A plate stays on the camera and slides in a clamp to balance it. Heights are from its underside.

- Clamp: 80 mm long, flat bed, jaws for a 38 mm dovetail with 45° flanks.
- Balance travel: 66 mm each way from the middle, with the jaws gripping over their full length.
- Stop pin in the bed: Ø4, standing 2.7 mm up, 11 mm off the centreline and 27 mm from the clamp's middle. It springs aside toward the centreline by 6.5 mm. It must let the plate in from either end, either way round, and then keep it in until released.
- Camera screws: 3/8-16 and 1/4-20, necked, heads Ø14 × 2, standing 4.5 mm above the plate. They must stay captive, and when undone sink flush without touching the bed.
- The camera's two sockets are 29 mm apart.
- Load 200 N at any angle; 150 a year.

Full grip at both ends of the travel needs 2 × (40 + 66) = 212 mm; I make the plate 236 mm long. It is milled from 6061-T6 flat bar, with the clamped side first.

The 13 mm thickness comes from the screws. An undone screw must drop 4.5 mm, so the slot for its head is 7 mm deep: 2 for the head, 4.5 for the drop and 0.5 clear of the bed. A 1.5 mm web holds the necks: the large screw's in a 3/8-16 thread near the middle, the small one's in a 4.8 mm slot, which it enters through a 1/4-20 thread at the outer end. Neither can drop out unless it is wound back through its thread.

Underneath, a channel 30 mm wide and 3 mm deep clears the pin. Lugs in it have a square face that stops the pin at 66 mm and a 20° ramp that pushes it aside on the way in. Both sides of the channel have a set, so either way round works. Two rows of 1/4-20 threads flank the slots.

The part in FreeCAD (millimetres):

```python
"""Camera plate."""

import math

import FreeCAD as App
import Part
from FreeCAD import Vector

QUARTER, QUARTER_PITCH = 6.35, 1.27  # 1/4-20 UNC
THREE_EIGHTHS = 9.525
DRILL_POINT = 140


def grid(xs, ys):
    return [(x, y) for x in xs for y in ys]


def both(v):
    return -v, v


RAIL_W, RAIL_L, RAIL_T, RAIL_LAND, RAIL_FLANK, RAIL_R = 38, 236, 13, 0.8, 3, 3  # Arca-Swiss dovetail, 45 degree flanks
RELEASE_Y = 27
CHANNEL_W, CHANNEL = 30, 3
RAIL_HOLES, RAIL_HOLE_DEPTH = grid(both(11.5), range(-105, 106, 35)), 6  # 1/4-20 UNC
RAIL_SLOT, SLOT_W, KEYHOLE_D = (10, 104), 6.6, 10
NECK_SLOT_W = 4.8
NECK_SLOT_Y = 19
STOP_PIN_D = 4
BALANCE, LAST_LUG = 66, 95  # the camera plate's travel each way from the middle, and the place of the lug that catches it once more on the longer way out
LUGS = ((RELEASE_Y + BALANCE + STOP_PIN_D / 2, 1), (RELEASE_Y - BALANCE - STOP_PIN_D / 2, -1), (-LAST_LUG, -1))  # square face, and the way its ramp runs out
LUG_X, LUG_ANGLE, LUG_R = 7.5, 20, 3  # going in, a ramp pushes the pin aside; each side of the channel has a set, so the plate fits either way round
CAMERA_SCREW_IN = 4.5
CAMERA_HEAD_D = 14
CAMERA_HEAD_T = 2
CAMERA_HEAD_PLAY = 0.5
WEB_TOP = RAIL_T - CAMERA_SCREW_IN  # a screw that is undone sinks flush, and its head still passes over the clamp's flat bed
HEAD_SLOT_W, HEAD_SLOT = CAMERA_HEAD_D + CAMERA_HEAD_PLAY, CAMERA_HEAD_T + CAMERA_SCREW_IN + CAMERA_HEAD_PLAY
DOWN = Vector(0, 0, -1)


def prism(points, direction):
    """A closed outline, extruded."""
    return Part.Face(Part.makePolygon(points + points[:1])).extrude(direction)


def drilling(d, depth, core, past):
    """The room of a blind hole: d to its depth, then the drill's core and point."""
    point = core / 2 / math.tan(math.radians(DRILL_POINT / 2))
    return Part.makeCylinder(d / 2, depth, Vector(0, 0, 0), DOWN).multiFuse([
        Part.makeCylinder(core / 2, past, Vector(0, 0, -depth), DOWN),
        Part.makeCone(core / 2, 0, point, Vector(0, 0, -depth - past), DOWN),
    ])


def runout(pitch):
    return math.ceil(15 * pitch + 0.5) / 10


def tapped(places, d, depth, pitch):
    room = drilling(d, depth, d - pitch, runout(pitch))
    return [room.translated(Vector(x, y, RAIL_T)) for x, y in places]


def bored(places, d, depth):
    return [Part.makeCylinder(d / 2, depth, Vector(x, y, RAIL_T - depth)) for x, y in places]


def slot(y0, y1, width, low, high):
    """A slot along y, from the centre of one round end to the other."""
    r = width / 2
    a, b = Vector(r, y0, low), Vector(r, y1, low)
    c, d = Vector(-r, y1, low), Vector(-r, y0, low)
    outline = Part.Wire([
        Part.LineSegment(a, b).toShape(),
        Part.Arc(b, Vector(0, y1 + r, low), c).toShape(),
        Part.LineSegment(c, d).toShape(),
        Part.Arc(d, Vector(0, y0 - r, low), a).toShape(),
    ])
    return Part.Face(outline).extrude(Vector(0, 0, high - low))


def panel(x0, x1, width, radius, height):
    """A plate with round corners, on the middle line."""
    plate = Part.makeBox(x1 - x0, width, height, Vector(x0, -width / 2, 0))
    corners = [e for e in plate.Edges if abs(e.CenterOfMass.z - height / 2) < 0.01]
    return plate.makeFillet(radius, corners)


def rail_channel():
    """The channel under the camera plate, less the lugs that the stop pin meets."""
    wall = CHANNEL_W / 2
    ramp = (wall - LUG_X) / math.tan(math.radians(LUG_ANGLE))
    side = [corner for y, way in sorted(LUGS) for corner in [(wall, y), (LUG_X, y), (wall, y + way * ramp)][::way]]
    side = [(wall, -RAIL_L / 2 - CHANNEL_W / 2), *side, (wall, RAIL_L / 2 + CHANNEL_W / 2)]
    points = [Vector(x, y, 0) for x, y in side] + [Vector(-x, -y, 0) for x, y in side]
    channel = prism(points, Vector(0, 0, CHANNEL))
    corners = []
    for e in channel.Edges:
        c = e.CenterOfMass
        if abs(c.z - CHANNEL / 2) < 0.01 and abs(c.x) > LUG_X + 1 and abs(c.y) < RAIL_L / 2:
            corners.append(e)
    return channel.makeFillet(LUG_R, corners)


side, waist = RAIL_W / 2, RAIL_W / 2 - RAIL_FLANK
half = [(side, 0), (side, RAIL_LAND), (waist, RAIL_LAND + RAIL_FLANK), (waist, RAIL_T - RAIL_LAND - RAIL_FLANK), (side, RAIL_T - RAIL_LAND), (side, RAIL_T)]
inner, outer = RAIL_SLOT

profile = [Vector(x, RAIL_L / 2, z) for x, z in half] + [Vector(-x, RAIL_L / 2, z) for x, z in reversed(half)]
rail = prism(profile, Vector(0, -RAIL_L, 0))
rail = rail.common(panel(-side, side, RAIL_L, RAIL_R, RAIL_T))

cuts = [rail_channel()]
for width, start, low, high in ((HEAD_SLOT_W, inner, 0, HEAD_SLOT), (NECK_SLOT_W, NECK_SLOT_Y, HEAD_SLOT, WEB_TOP), (SLOT_W, inner, WEB_TOP, RAIL_T)):
    cuts.append(slot(-outer, -start, width, low, high))
    cuts.append(slot(start, outer, width, low, high))
cuts += bored(grid([0], both(inner)), KEYHOLE_D, RAIL_T - WEB_TOP)
cuts += bored(grid([0], both(inner)), THREE_EIGHTHS, RAIL_T)  # 3/8-16 UNC through the web
cuts += bored(grid([0], both(outer)), QUARTER, RAIL_T)  # 1/4-20 UNC through the web
cuts += tapped(RAIL_HOLES, QUARTER, RAIL_HOLE_DEPTH, QUARTER_PITCH)
for tool in cuts:
    rail = rail.cut(tool)

result = rail.removeSplitter()
Part.show(result)
```
